- Keeps a sheet steel cabinet door flat, so that its gasket seals all round.
- Door: 818 x 813 mm, 2 mm thick, steel. Four equal pieces form a square frame on its inside, about the door's centre.
- Gasket: a foam frame, 766 x 786 mm outside and 8 mm wide, squeezed by 2 mm. Allow 100 N of push per metre.
- Room: when shut, the door's inside faces cabinet posts that leave 738 mm between them, and lips that leave 755 mm in height. Switch blocks on the door reach 244 mm from its centre.
- Depth is free to 30 mm from the door's inside; beyond that, the switches' cables cross the frame.
- Two doors per machine, 240 pieces a year. Indoors.

Four equal lengths can make a square without mitres if each butts against the side of the next. With 20 mm tube cut to 670 mm, the frame measures 690 mm outside. That passes between posts and lips, and stays well outside the switches.

The tube is 20 x 20 x 2 mm S235. One side of the gasket pushes with about 78 N. Spread over 670 mm, that bends the tube by 5 x 78 x 670³ / (384 x 210,000 x 6,900) = 0.2 mm, a tenth of the gasket's squeeze.

Square saw cuts are all that the part needs. In the frame one end of each piece stays open, so welding traps no air and no vent hole is drilled.

The model, in CadQuery:

```python
"""Door stiffener."""

import cadquery as cq

STIFFENER = (20, 20, 2, 4)
STIFFENER_L = 670


def box_tube(w, h, wall, r, length):
    outer = cq.Workplane("XY").box(length, w, h).edges("|X").fillet(r)
    inner = cq.Workplane("XY").box(length, w - 2 * wall, h - 2 * wall).edges("|X").fillet(r - wall)
    return outer.cut(inner)


result = box_tube(*STIFFENER, STIFFENER_L)
```
